Each dipole on our satellite's antenna booms has two folding rods. Your part is the fixed middle that joins them, mechanically and electrically.

Take the boom's axis as datum. The part passes through an insulating collar with 10.1 mm holes, where it is glued. The largest collar reaches 30 mm from the axis. On each side a thin slotted steel sleeve slips over the part's end as the folding hinge: 10.1 mm bore, tinned, with 13 mm of grip. It must stay 2 mm clear of the collar. The fold lies 65 mm from the axis.

A folded rod weighs 95 g, and launch gives 20 g. In orbit there is vacuum and wide temperature swings. We need 24 a satellite, 120 a year, all alike.

The steel sleeves are soldered on, so the part has to take solder and conduct. Phosphor bronze does both; aluminium would make the soldering difficult.

It is a plain tube, sawn to length. The outside is 10 mm, to fit the collar and the sleeves.

The length follows from the neighbours: 30 mm of collar, 2 mm of clearance and 13 mm of grip make 45 mm a side, 90 mm in all. The same piece then also suits any smaller collar.

The wall is 1 mm. If a rod's full 18.6 N at launch hung on the fold, 35 mm outside the collar, it would bend the tube with 0.65 N m. Its section modulus is 58 mm³, so that is 11 MPa.

CAD program (OpenSCAD, mm):

```openscad
// Dipole centre.

$fn = 96;

DIPOLE_D = 10;
DIPOLE_CENTRE = 90;

eps = 0.01;

module tube(d, wall, length, start = 0) {
    translate([0, 0, start])
        difference() {
            cylinder(d = d, h = length);
            translate([0, 0, -eps])
                cylinder(d = d - 2 * wall, h = length + 2 * eps);
        }
}

module dipole_centre() {
    tube(DIPOLE_D, 1, DIPOLE_CENTRE, -DIPOLE_CENTRE / 2);
}

dipole_centre();
```
